Two service openings in the back of a control desk need covers, 240 a year. Each opening is 520 mm square with 10 mm corner radii, in a 4.8 mm steel plate with M4 threads at ±270 and ±200 mm from the opening's centre. From that centre, a trim begins 293 mm above, a connector's flange 283 mm below, and the next opening's centre is 594 mm to one side. The covers keep out spatter and hands, and are taken off only for service.

Since it comes off only for service, this cover needs no hinge or lock. Four M4 screws hold a flat sheet.

It is 560 mm square and so laps the opening by 20 mm all round. It stays 13 mm below the trim and 3 mm above the connector, and leaves 34 mm to its neighbour. The screw holes are 4.5 mm and lie in the middle of the lap, 10 mm from the edge.

The plate behind keeps the edges flat, so 1.9 mm DC01 needs no folded rim. It is laser-cut with 6 mm corners, and its edges are deburred because people handle it with bare hands. The same piece fits both openings, either way up.

The model, in FreeCAD:

```python
"""Console door."""

import FreeCAD as App
import Part
from FreeCAD import Vector

SHEET = 1.9
CLEARANCE = {3: 3.4, 4: 4.5, 5: 5.5, 6: 6.6, 8: 9, 10: 11, 12: 13.5, 16: 17.5}


def corners(x, y):
    """Places at the corners of a centred rectangle, x and y from its middle."""
    return [Vector(i * x, j * y, 0) for i in (-1, 1) for j in (-1, 1)]


DOOR_SIZE = (560, 560)
DOOR_SCREWS = corners(270, 200)

width, height = DOOR_SIZE
door = Part.makeBox(width, height, SHEET, Vector(-width / 2, -height / 2, 0))
upright = [e for e in door.Edges if abs(e.CenterOfMass.z - SHEET / 2) < 1e-6]
door = door.makeFillet(6, upright)
door = door.cut([Part.makeCylinder(CLEARANCE[4] / 2, SHEET, p) for p in DOOR_SCREWS])

result = door
Part.show(result)
```
